Bottom plate of a robot pedestal, joining its uprights to four hollow M24 × 1.5 levelling feet. Datum: the floor point below the middle of the robot's mounting face; x across, y rearward.

- Feet: (−198, 45), (111, 45), (122, 600), (−122, 600).
- Steel uprights, 8 mm thick, their lower edges 60 mm above the floor: cheeks with outer faces at x ±171, y 80 to 623; cross walls from y 90 and y 330; gussets from x −156, 66 and 148, y 18 to 90.
- M6 earth screw at (30, 577); M6 cable clamps at (−57.5, 621) and (18.5, 621).

As the arm swings round, a foot can push up with about 8 kN and an anchor can pull down with about 6.5 kN. A scanner hangs ahead of the front wall, x −102 to 10, and the floor below it must stay open for sweeping. Stay within 500 by 700 mm. Coolant drips on it. 4,000 a year.

The feet set the thickness. The left front foot stands 42 mm outside its gusset. Taking only the 72 mm wide ear as the working section, 8,000 × 42 × 6 / (72 × 20²) gives 70 MPa. A 10 mm plate would see 280 MPa, past the yield of S235, and give the M24 × 1.5 thread under seven turns; 20 mm gives thirteen, so the feet screw straight into the plate.

S235 cuts well by laser and welds to the uprights. The outline leaves 13 mm outside each cheek and 12 mm behind for the fillet welds. An ear reaches out to x −232 for the left front foot, while the sides otherwise stop at ±184. The front is cut back to y 78 between x −140 and 56, so only a 12 mm ledge for the front wall's weld is left under the scanner. The three M6 holes are tapped through. Edges are broken by 0.5 mm, which helps the coat to hold there. The plate measures 416 by 623 mm.

A 16 mm hole right through at (0, 214) drains the plate. Between the cross walls and the cheeks it is the floor of a welded trough, 326 by 232 mm, from which coolant would otherwise have no way out.

The part in build123d (millimetres):

```python
"""Floor plate."""

import math
from dataclasses import dataclass, replace
from functools import cache
from build123d import *

PITCH = {3: 0.5, 4: 0.7, 5: 0.8, 6: 1.0, 8: 1.25, 10: 1.5, 12: 1.75, 16: 2.0, 24: 1.5}  # M24 is fine
CLEARANCE = {3: 3.4, 4: 4.5, 5: 5.5, 6: 6.6, 8: 9, 10: 11, 16: 18}
CAP_HEAD = {3: 5.5, 4: 7, 5: 8.5, 6: 10, 8: 13, 10: 16, 16: 24}  # ISO 4762
HEX_KEY = {3: 2.5, 4: 3, 5: 4, 6: 5, 8: 6, 10: 8, 16: 14}
COUNTERBORE = {3: 6.5, 4: 8, 5: 10, 6: 11, 8: 15, 10: 18, 16: 34}
CLAMP_WALL = 2.5
PLATE_EDGE = 0.5
CUT = Mode.SUBTRACT


def on_y(y, x=0, z=0, way=-1):
    return Plane((x, y, z), x_dir=(1, 0, 0), z_dir=(0, way, 0))


def on_z(z, x=0, y=0, way=1):
    return Plane((x, y, z), x_dir=(1, 0, 0), z_dir=(0, 0, way))


def within(frame, plane):
    return Plane(frame.location * plane.location)


@dataclass
class Holes:
    """Like holes in a face, whose normal points out of the metal."""

    face: Plane
    at: list
    d: float
    depth: float
    thread: float = 0  # tapped length
    sink: float = 0  # depth of the counterbore
    sink_d: float = 0
    reamed: bool = False
    point: float = 140  # of the drill

    def on(self, frame):
        return replace(self, face=within(frame, self.face))

    @property
    def drill(self):
        return round(self.d - PITCH[self.d], 2) if self.thread else round(self.d - 0.2, 1) if self.reamed else self.d

    def cutters(self):
        r = self.drill / 2
        steps = [(self.sink_d / 2, self.sink)] if self.sink else []
        steps += [(self.d / 2, self.thread or self.depth - 1)] if self.thread or self.reamed else []
        side, top = [], 0
        for radius, depth in [*steps, (r, self.depth)]:
            side, top = [*side, (radius, -top), (radius, -depth)], depth
        tool = spun([(0, 0), *side, (0, -self.depth - r / math.tan(math.radians(self.point / 2)))])
        return [tool.moved(self.face.location * Pos(*p)) for p in self.at]


def tapped(face, at, size, length):
    return Holes(face, at, size, length + 2.5 * PITCH[size], thread=length)


@dataclass
class Screws:
    """Like cap screws: face lies under their heads, grip is what they clamp, sink how deep the heads lie."""

    name: str
    face: Plane
    at: list
    size: int
    length: int
    grip: float
    sink: float = 0

    def on(self, frame, name=None):
        return replace(self, face=within(frame, self.face), name=name or self.name)

    @property
    def clear(self):
        depth = self.sink + self.grip + 0.5
        return Holes(self.face.offset(self.sink), self.at, CLEARANCE[self.size], depth, 0, self.sink, COUNTERBORE[self.size])

    @property
    def tapped(self):
        return tapped(self.face.offset(-self.grip), self.at, self.size, self.length - self.grip + 2 * PITCH[self.size])

    @property
    def copies(self):
        return copies(self.name, len(self.at))

    def placed(self, link):
        return [link * self.face.location * Pos(*p) * make_cap_screw(self.size, self.length) for p in self.at]


@dataclass
class Clamp:
    """A cable clamp on its screw, and on a post if that has a height: face is the tapped face, with x toward the bundle."""

    face: Plane
    d: int
    post: int = 0

    @property
    def seat(self):
        return self.face.offset(self.post)

    @property
    def eye(self):
        return within(self.seat, on_y(0, self.d / 2 + 9, self.d / 2 + CLAMP_WALL, way=1))

    @property
    def tapped(self):
        return tapped(self.face, [(0, 0)], 6, 12)


def copies(name, count):
    return [f"{name}-{k + 1}" for k in range(count)]


FLOOR_Z = (40, 60)
HEEL_Y = 635
FLOOR = [(-232, 12, 12), (-140, 12, 12), (-140, 78, 6), (56, 78, 6), (56, 12, 12), (184, 12, 12), (184, HEEL_Y, 12), (-184, HEEL_Y, 12), (-184, 84, 6), (-232, 84, 12)]
FEET = [(-198, 45), (111, 45), (122, HEEL_Y - 35), (-122, HEEL_Y - 35)]  # front pair, then rear pair
FOOT_STUD = (24, 80)
FLOOR_DRAIN = (0, 214, 16)  # x, y and size of the hole in the middle of the trough between cheeks and cross walls
LOCK_WASHER = (6.4, 11, 0.7)
EARTH_GRIP = 1 + LOCK_WASHER[2]  # ring lug and lock washer
PEDESTAL_EARTH_SCREW = Screws("Pedestal earth screw", on_z(FLOOR_Z[1] + EARTH_GRIP, 30, HEEL_Y - 58), [(0, 0)], 6, 12, EARTH_GRIP)
LEAD_CLAMPS = [Clamp(on_z(FLOOR_Z[1], x, HEEL_Y - 14), 5) for x in (-57.5, 18.5)]


def outline(corners, inset=0.0, plane=Plane.XY):
    """A closed wire through corners (x, y, radius), moved inward by inset."""
    points = [Vector(c[0], c[1]) for c in corners]
    hand = math.copysign(1, sum(a.cross(b).Z for a, b in zip(points, points[1:] + points[:1])))
    bends = []
    for k, (p, corner) in enumerate(zip(points, corners)):
        u, v = (points[k - 1] - p).normalized(), (points[(k + 1) % len(points)] - p).normalized()
        half, middle = math.acos(u.dot(v)) / 2, (u + v).normalized()
        convex = math.copysign(1, hand * v.cross(u).Z)
        p += middle * (convex * inset / math.sin(half))
        r = max(corner[2] - convex * inset, 1) if len(corner) > 2 and corner[2] else 0
        bends.append((p + u * (r / math.tan(half)), p + middle * (r / math.sin(half) - r), p + v * (r / math.tan(half))))
    edges = []
    for bend, following in zip(bends, bends[1:] + bends[:1]):
        if (bend[0] - bend[2]).length > 1e-6:
            edges.append(Edge.make_three_point_arc(*map(plane.from_local_coords, bend)))
        edges.append(Edge.make_line(plane.from_local_coords(bend[2]), plane.from_local_coords(following[0])))
    return Wire(edges)


def sketch(corners, plane=Plane.XY, inset=0.0):
    return Face(outline(corners, inset, plane))


def half_section(profile):
    return Face(Wire.make_polygon([(r, 0, z) for r, z in profile]))


def spun(profile, plane=Plane.XY):
    return Solid.revolve(half_section(profile), 360, Axis.Z).moved(plane.location)


def cutters(features):
    return [tool for feature in features for tool in feature.cutters()]


FLOOR_TAPS = {FOOT_STUD[0]: FEET, 6: [(item.face.origin.X, item.face.origin.Y) for item in (PEDESTAL_EARTH_SCREW, *LEAD_CLAMPS)]}
FLOOR_HOLES = [tapped(on_z(FLOOR_Z[1]), places, size, FLOOR_Z[1] - FLOOR_Z[0] + 4) for size, places in FLOOR_TAPS.items()]
FLOOR_HOLES += [Holes(on_z(FLOOR_Z[1]), [FLOOR_DRAIN[:2]], FLOOR_DRAIN[2], FLOOR_Z[1] - FLOOR_Z[0] + 1)]


@cache
def make_cap_screw(d, length):
    r, edge = CAP_HEAD[d] / 2, d / 10
    with BuildPart() as p:
        revolve(half_section([(0, -length), (d / 2 - 0.5, -length), (d / 2, 0.5 - length), (d / 2, 0), (r, 0), (r, d - edge), (r - edge, d), (0, d)]), Axis.Z)
        with BuildSketch(on_z(d)):
            RegularPolygon(HEX_KEY[d] / 2, 6, major_radius=False)
        extrude(amount=-0.55 * d, mode=CUT)
    return p.part


corners = FLOOR
plane = on_z(FLOOR_Z[0])
thickness = FLOOR_Z[1] - FLOOR_Z[0]
holes = FLOOR_HOLES
edge = PLATE_EDGE

with BuildPart() as p:
    extrude(sketch(corners, plane), thickness, dir=plane.z_dir)
    if edge:
        chamfer(p.faces().filter_by(plane).edges(), edge)
    if holes:
        add(cutters(holes), mode=CUT)

result = p.part
```
